Where each of a tank crawler's four axles passes out through a side rail, one part must carry the outer bearing and hold the shaft seals against 3 bar of water. Taking the rail's inner face as zero, the rail is 10 mm thick with a 44 mm hole or slot, and the axle housing behind it has a 50 mm bore with a recess 56.5 mm wide and 3 mm deep at its mouth. The 6004 bearing (42 × 12 mm) lies from 6 to 18 mm inboard, two 25 × 35 × 7 mm lip seals end flush with the rail's outer face, and a slinger turns 0.5 mm beyond that. A hard landing puts 1450 N radially on the bearing. Crews replace the seals from outside. Yearly need: 48.

Bearing and seals must share one axis, so one turned piece holds both. It is 6061-T6, anodised.

A 56 × 3 mm flange fills the housing's recess and is trapped by the rail, so the cap needs no screws. A 44 mm pilot goes on through the rail and ends flush with its outer face, clear of the slinger.

The bearing seat opens inboard and the seal bore opens outboard. Between them a 1.5 mm web narrows to 29 mm. Water presses the seals against it with 0.3 × π/4 × (35² − 25²) = 141 N, and they can be picked out from outside.

One 2 mm O-ring seals the cap in the 50 mm bore. Its groove lies over the bearing seat and leaves 2.4 mm of wall. The housing's bore backs that wall, and the landing load is only 1450/(42 × 12) = 2.9 MPa on the seat.

CAD program (build123d, mm):

```python
"""Bearing cap."""

from build123d import *

RAIL_T = 10
BEARING_OD = 42
BEARING_W = 12
SEAL_OD = 35
SEAL_W = 7
CAP_PILOT, CAP_FLANGE, CAP_FLANGE_T, CAP_D, CAP_L = 44, 56, 3, 50, 18
GROOVE = {1.5: (2.15, 1.2), 2: (2.65, 1.6), 3: (4, 2.4)}  # ISO 3601 O-ring grooves by cord: width, depth


def outline(points, plane=Plane.XY, radius=0):
    """A polygon as a sketch, with its corners rounded."""
    with BuildSketch(plane) as sketch:
        with BuildLine():
            Polyline(*points, close=True)
        make_face()
        if radius:
            fillet(sketch.vertices(), radius)
    return sketch.sketch


def section(points):
    """Half the section of a round piece, from (radius, z) points."""
    return outline(points, Plane.XZ)


def groove(d, start, cord, way=1, play=0.04):
    """The four corners of an O-ring groove in a plug for a bore d."""
    width, depth = GROOVE[cord]
    r = d / 2 - play
    return [(r, way * start), (d / 2 - depth, way * start), (d / 2 - depth, way * (start + width)), (r, way * (start + width))]


CAP_RING = 6  # where the cap's O-ring groove starts
SEAL_Z, SEAL_SHOULDER = RAIL_T - 2 * SEAL_W, 29  # the water presses the seals against this shoulder

r, pilot, seat = CAP_D / 2 - 0.04, CAP_PILOT / 2 - 0.02, BEARING_W - CAP_L
outside = [(pilot - 0.5, RAIL_T), (pilot, RAIL_T - 0.5), (pilot, 0), (CAP_FLANGE / 2, 0), (CAP_FLANGE / 2, -CAP_FLANGE_T), (r, -CAP_FLANGE_T), *groove(CAP_D, CAP_RING, 2, -1), (r, 1 - CAP_L), (r - 0.5, -CAP_L)]
inside = [(BEARING_OD / 2 + 0.5, -CAP_L), (BEARING_OD / 2, 0.5 - CAP_L), (BEARING_OD / 2, seat), (18, seat), (18, seat + 0.5), (SEAL_SHOULDER / 2, seat + 0.5)]
inside += [(SEAL_SHOULDER / 2, SEAL_Z), (SEAL_OD / 2, SEAL_Z), (SEAL_OD / 2, RAIL_T - 1), (SEAL_OD / 2 + 0.4, RAIL_T)]
with BuildPart() as cap:
    revolve(section(outside + inside), Axis.Z)

result = cap.part
```
